We need the middle length of a long drive shaft in a robot's forearm. It carries a motor's motion to the last wrist axis, ahead of a 57 to 1 reducer.

Measured along the shaft from the motors' mounting face, splined end pieces butt against your part at 113 and 1126 mm. Their joints will be turned to suit your section and must be permanent. With them the shaft runs from 53 to 1186 mm, and only the splines at its two ends support it; there is no room for a bearing between.

It turns inside another rotating shaft with a 30 mm bore and must never touch it. Speed is up to 2340 rpm in both directions; peak torque is 23 N m, reversing. The space is closed and dry. We build 400 a year.

Whirling decides the section, not strength. Taken as a pinned beam over 1133 mm, a solid 25 mm bar would whirl at about 2370 rpm and a 20 × 2 tube at about 2430, both too close to 2340. A 25 × 2 tube reaches about 3100 rpm, a third above running speed, and leaves 2.5 mm all round in the 30 mm bore.

At 23 N m the shear stress is only 15 MPa. The tube winds up by 0.9°, which the reducer cuts to 0.015° at the axis.

I saw it 1013 mm long, from 113 to 1126, out of cold-drawn precision tube. Drawn tube is even enough in wall to need no turning. S355 welds readily, so the end pieces can be welded on. But precision tube may come with a bow of 1.5 mm over this length. At 2340 rpm, with whirling at 3100, a bow grows 2.3 times, here to 3.5 mm, and the tube would strike the 30 mm bore. So the welded shaft must be straightened until its middle runs out by no more than 0.5 mm when turned on its splines. That is a bow of 0.25 mm, which grows to 0.6 mm at speed. The ends are square and plain, and the dry space needs no coating.

CAD program (FreeCAD, mm):

```python
"""Twist tube."""

import FreeCAD as App
import Part
from FreeCAD import Vector

TUBE = {"d": 25, "wall": 2, "start": 52, "end": 1187, "sleeve": (20, 60)}
END_FLOAT = 1


def drive_tube(tube):
    start, end = tube["start"] + END_FLOAT + tube["sleeve"][1], tube["end"] - END_FLOAT - tube["sleeve"][1]
    base = Vector(0, 0, start)
    outer = Part.makeCylinder(tube["d"] / 2, end - start, base)
    bore = Part.makeCylinder(tube["d"] / 2 - tube["wall"], end - start, base)
    return outer.cut(bore)


result = drive_tube(TUBE)
Part.show(result)
```
